A welding robot's pedestal needs an upright between its floor plate and its top plate, 300 a year. Measured from the floor, the 600 mm square floor plate ends at 19.05 mm and the 360 mm square top plate begins at 511.2 mm; both are weldable steel and are joined to the upright all round. The upright must stay clear of four M16 threads on a 300 mm square in the top plate and of anchors on a 500 mm square in the floor plate, while it bears 1,960 N·m of bending and 1,225 N·m of twist in a dusty workshop and lets the top tilt by no more than 0.1 mrad.

Tilt governs here, not strength, so I want material far from the axis. A square tube in S235 gives that, welds readily to both plates and needs only two saw cuts.

The length follows from the plates: 511.2 − 19.05 = 492.15 mm. For the section I take 254 mm square with a 7.938 mm wall, which has a second moment of area of 7.72 × 10⁷ mm⁴ with its corners rounded. Under 1,960 N·m the top tilts by 1.96 × 10⁶ × 492 / (210,000 × 7.72 × 10⁷) = 0.059 mrad. A 200 × 8 mm tube would reach 0.12 mrad and fail.

Bending stress is only about 3 MPa. The sides lie 127 mm from the axis, so the tube's rounded corners stay well inside the M16 threads at 150 mm and leave room for the weld. The corner radius is 12 mm outside. No holes or brackets interrupt the tube.

The model, in build123d:

```python
"""Column. z = 0 is its lower end, on the floor plate, 19.05 mm above the floor."""

from build123d import *

PEDESTAL_H = 530
PLATE_T = 19.05
TOP_T = 18.8
COLUMN_SIDE, COLUMN_WALL, COLUMN_R = 254, 7.938, 12
COLUMN_L = PEDESTAL_H - TOP_T - PLATE_T

with BuildPart() as column:
    with BuildSketch():
        RectangleRounded(COLUMN_SIDE, COLUMN_SIDE, COLUMN_R)
        RectangleRounded(COLUMN_SIDE - 2 * COLUMN_WALL, COLUMN_SIDE - 2 * COLUMN_WALL, COLUMN_R - COLUMN_WALL, mode=Mode.SUBTRACT)
    extrude(amount=COLUMN_L)

result = column.part
```
